Five thin lines run along a robot's J4 axis and twist 190° each way. One end of the twisting length must be held in the elbow, and this small piece does it.

The flat face of an aluminium motor plate, 114 mm round and 12 thick, is the datum, with J3's axis at its centre. A 60 mm square motor stands on it, centred there. The lines pass parallel to the face, 27.5 mm above it and 45 mm to one side of J3. They are to be gripped 30 mm behind J3, in a rubber sleeve 18 mm across and 20 long, with two cable ties 4.8 wide.

Plate, motor and bracket go in together through a 115 mm bore round J3. The lines pull with 5 N at most. Nothing may chafe them. 40 a year.

A bent strip is the smallest piece that reaches from the plate to the sleeve: 5052-H32, 3 mm thick, laser-cut, bent once to a 4 mm inner radius, and tumbled so that no edge cuts a line or tie.

The foot is 22 × 32 mm, with two 4.5 mm holes for M4 screws 20 mm apart. It starts 33 mm from J3, 3 mm clear of the motor. The upright steps sideways to a 24 mm square pad, whose centre is 27.5 mm up and 30 mm behind. Its face touches the sleeve 9 mm from the lines' axis.

Two slots of 16 × 4 mm leave a 10 mm web, and both ties pass round it side by side. The foot's rounded outer corners reach farthest, 56 mm from J3, so the bracket passes the 115 mm bore.

At the bend, 5 N × 27.5 mm / 48 mm³ = 3 MPa.

CAD program (build123d, mm):

```python
"""Elbow bracket. Z = 0 is the motor plate's face, and Z points from it toward the lines.
J3's axis is at X = -33, Y = 0: X starts at the upright's back and points away from J3, and Y points behind J3."""

from collections import namedtuple
from build123d import *

CLEAR = {3: 3.4, 4: 4.5, 5: 5.5, 6: 6.6, 8: 9, 10: 11, 12: 13.5}
Reducer = namedtuple("Reducer", "od flange pcd n m body depth face hub hub_pcd hub_n hub_m bore shaft back_pcd")
LARGE = Reducer(147, 11, 132, 12, 5, 115, 32.5, 25, 97, 72, 16, 5, 36, 44, 99)  # J3's reducer: its body fills the 115 mm bore, and the motor plate lies on its back, 32.5 from its seat
SHEET_T = 3
DRIVE_SEAT = 72
MOTOR_PLATE_T = 12
ELBOW_GRIP_Z = -30
GRIP_PAD = 24
GRIP_WEB = 10
GRIP_SLOT = (16, 4)
GRIP_BEND = 4
GRIP_EDGE = 6
Grip = namedtuple("Grip", "root pad turn screws")  # a bent bracket: its foot's ends, its pad's middle, the bundle's angle to the foot
ELBOW_GRIP = Grip((-16, 16), (-ELBOW_GRIP_Z, DRIVE_SEAT - LARGE.depth - MOTOR_PLATE_T), 0, [(16, -10), (16, 10)])
CUT = Mode.SUBTRACT


def outline(points, radius=0.0):
    """A polygon with rounded corners."""
    area = sum(a[0] * b[1] - a[1] * b[0] for a, b in zip(points, [*points[1:], points[0]]))
    with BuildSketch() as sketch:
        Polygon(*(points if area > 0 else points[::-1]), align=None)
        if radius:
            fillet(sketch.vertices(), radius)
    return sketch.sketch


def span(x0, x1, z0, z1, radius=0.0):
    return outline([(x0, z0), (x1, z0), (x1, z1), (x0, z1)], radius)


def grip_foot(size):
    with BuildSketch() as sketch:
        add(span(0, size.screws[-1][0] + GRIP_EDGE, *size.root))
        fillet(sketch.vertices().group_by(Axis.X)[-1], GRIP_EDGE)
        with Locations(*size.screws):
            Circle(CLEAR[4] / 2, mode=CUT)
    return sketch.sketch


def grip_leg(size):
    """The upright of a tie bracket, which ends in a pad with two slots for the ties."""
    (y0, y1), (y, z), half = size.root, size.pad, GRIP_PAD / 2
    with BuildSketch() as sketch:
        add(outline([(y0, 0), (y1, 0), (y1, z - half), (y + half, z - half), (y + half, z + half), (y0 + GRIP_PAD, z + half), (y0, z - half)]))
        fillet(sketch.vertices().filter_by(lambda v: v.Y > 0), SHEET_T)
        with Locations(Pos(y, z) * Rot(0, 0, size.turn)):
            with GridLocations(0, GRIP_WEB + GRIP_SLOT[1], 1, 2):
                RectangleRounded(*GRIP_SLOT, 1, mode=CUT)
    return sketch.sketch


size = ELBOW_GRIP

corner = GRIP_BEND + SHEET_T
with BuildPart() as bracket:
    extrude(grip_foot(size), SHEET_T, dir=(0, 0, 1))
    extrude(Plane.YZ * grip_leg(size), SHEET_T, dir=(1, 0, 0))
    fillet(bracket.edges().filter_by(Axis.Y).sort_by_distance((SHEET_T, size.root[0], SHEET_T))[0], GRIP_BEND)
    fillet(bracket.edges().filter_by(Axis.Y).sort_by_distance((0, size.root[0], 0))[0], corner)

result = bracket.part
```
